Neighbouring units on a robot's 51 V power rail stand side by side, and each pole must be joined to the next by a piece that a fitter can remove from the front. The terminals are blocks 16 mm wide with M6 threads, 18 mm from centre to centre. An insulating barrier 3 mm thick runs between the two poles, which lie 24 mm apart. The current is 50 A, with peaks of 100 A; 1,200 pieces are needed a year.

A flat copper bar is shorter and cooler than a cable with two lugs, and two screws free it, so any unit comes out alone.

The bar is 33 x 16 x 3.04 mm. Its width equals the terminal's, which leaves 2.5 mm to the barrier, and its length stays 0.5 mm inside the blocks at each end.

The full section is 48.6 mm². Beside the 6.6 mm screw holes, 28.6 mm² remains, so the 100 A peak gives 3.5 A/mm² there. Heating is negligible over such a short path.

The pieces are laser-cut and tumbled, which takes off burrs that would hold the contact faces apart, and then tinned, so the joints do not tarnish. The corners are rounded to 3 mm. The holes leave 0.6 mm of play on the screws for units that sit slightly out of place.

The model, in CadQuery:

```python
"""Bus link. Joins one pole of two neighbours on the main rail. Its screws face the front, so each unit comes out alone."""

import cadquery as cq

STRIP = 3.04
CLEAR = {3: 3.4, 4: 4.5, 5: 5.5, 6: 6.6, 8: 9, 10: 11, 12: 13.5}

POLE = (16, 16, 24)
POLE_GAP = 2
LINK_PITCH = POLE[0] + POLE_GAP

result = (
    cq.Workplane("XY")
    .box(LINK_PITCH + POLE[0] - 1, POLE[1], STRIP, centered=(True, True, False))
    .edges("|Z")
    .fillet(3)
    .faces(">Z")
    .workplane(origin=(0, 0, STRIP))
    .pushPoints([(LINK_PITCH / 2, 0), (-LINK_PITCH / 2, 0)])
    .hole(CLEAR[6])
)
```
